Design the top of a drone motor's rotating bell. It joins the magnet ring, the shaft and the propeller, and it should let cooling air through.

Datum: the ring's upper shoulder, 30 mm across.
- Ring: a spigot 28.36 mm across stands 3 mm above the datum.
- Shaft: a 5.5 mm collar ends 3.5 mm up. Above it is a ground seat of 4.02 mm that ends 11.3 mm up.
- Propeller: a flat hub, 22 x 13 mm, needs at least 2.5 mm of the shaft's nose to centre on. Two M3 screws, 12 mm apart, reach 4.5 mm below its seat.
- Fixed winding: its top is 3 mm up, and nothing may touch it.

Peak torque is 0.22 N m, thrust 12 N upward, speed 8,400 rpm. Yearly need: 3,000.

The part is round, must run true and needs sound threads, so it is turned from 6061-T6 aluminium; vents and threaded holes follow on the mill, then anodising.

The heights follow from the screws. They need 4.5 mm of thread, 1.5 times their diameter, and must end clear of the winding. With the top face 8.5 mm up, they end at 4 mm, 1 mm above the copper. The roof is then 5 mm thick, from 3.5 to 8.5 mm, and the shaft's nose stands 2.8 mm proud for the propeller.

A 28.4 mm recess takes the ring's spigot with a thin bond line. The 4 mm bore is a press fit on the shaft, against its collar. Torque goes from ring to propeller through the cover, so the press holds the thrust but hardly any torque.

Outside, a cone narrows from 30 to 20 mm, which removes metal the propeller doesn't need. Four curved vents and four short slits pass air round the hub.

The part in FreeCAD (millimetres):

```python
"""Bell cover."""

import math

import FreeCAD as App
import Part
from FreeCAD import Vector

MOTOR_D = 30
SPIGOT_D = 28.4
COVER_H, COVER_RIM, COVER_TOP_D = 8.5, 4.3, 20
VENT_R, VENT_W, VENT_SPAN, SLIT_W = 11, 4.4, 30, 2
COVER_ROOM = 3.5
SHAFT_D = 4
PROP_SCREWS = 12

Z = Vector(0, 0, 1)


def half_section(points):
    """The half section of a round piece, from (radius, z) corners."""
    corners = [Vector(r, 0, z) for r, z in points]
    return Part.Face(Part.makePolygon(corners + corners[:1]))


COVER_OUTSIDE = [(COVER_TOP_D / 2, COVER_H), (MOTOR_D / 2, COVER_RIM), (MOTOR_D / 2, 0)]
COVER_INSIDE = [(SPIGOT_D / 2, 0), (SPIGOT_D / 2, COVER_ROOM), (SHAFT_D / 2, COVER_ROOM)]


def polar(radius, angle):
    a = math.radians(angle)
    return Vector(radius * math.cos(a), radius * math.sin(a), 0)


def arc_slot(middle):
    """A slot along the vent circle, centred on the angle middle."""
    start, end = middle - VENT_SPAN / 2, middle + VENT_SPAN / 2
    inner, outer = VENT_R - VENT_W / 2, VENT_R + VENT_W / 2
    start_tip = polar(VENT_R, start) + polar(VENT_W / 2, start - 90)
    end_tip = polar(VENT_R, end) + polar(VENT_W / 2, end + 90)
    edges = [
        Part.Arc(polar(outer, start), polar(outer, middle), polar(outer, end)).toShape(),
        Part.Arc(polar(outer, end), end_tip, polar(inner, end)).toShape(),
        Part.Arc(polar(inner, end), polar(inner, middle), polar(inner, start)).toShape(),
        Part.Arc(polar(inner, start), start_tip, polar(outer, start)).toShape(),
    ]
    return Part.Face(Part.Wire(edges))


def slit():
    """A radial slot on the x axis."""
    r = SLIT_W / 2
    x1, x2 = VENT_R - VENT_W / 2, VENT_R + VENT_W / 2
    a, b = Vector(x1 + r, -r, 0), Vector(x2 - r, -r, 0)
    c, d = Vector(x2 - r, r, 0), Vector(x1 + r, r, 0)
    edges = [
        Part.LineSegment(a, b).toShape(),
        Part.Arc(b, Vector(x2, 0, 0), c).toShape(),
        Part.LineSegment(c, d).toShape(),
        Part.Arc(d, Vector(x1, 0, 0), a).toShape(),
    ]
    return Part.Face(Part.Wire(edges))


def bell_vents():
    vents = []
    for k in range(4):
        vents.append(arc_slot(45 + 90 * k))
        vents.append(slit().rotated(Vector(0, 0, 0), Z, 90 * k))
    return vents


cover = half_section([*COVER_OUTSIDE, *COVER_INSIDE, (SHAFT_D / 2, COVER_H)]).revolve(Vector(0, 0, 0), Z, 360)
cover = cover.cut([vent.extrude(Z * COVER_H) for vent in bell_vents()])
for x in (-PROP_SCREWS / 2, PROP_SCREWS / 2):
    cover = cover.cut(Part.makeCylinder(1.5, COVER_H + 2, Vector(x, 0, -1)))

result = cover
Part.show(result)
```
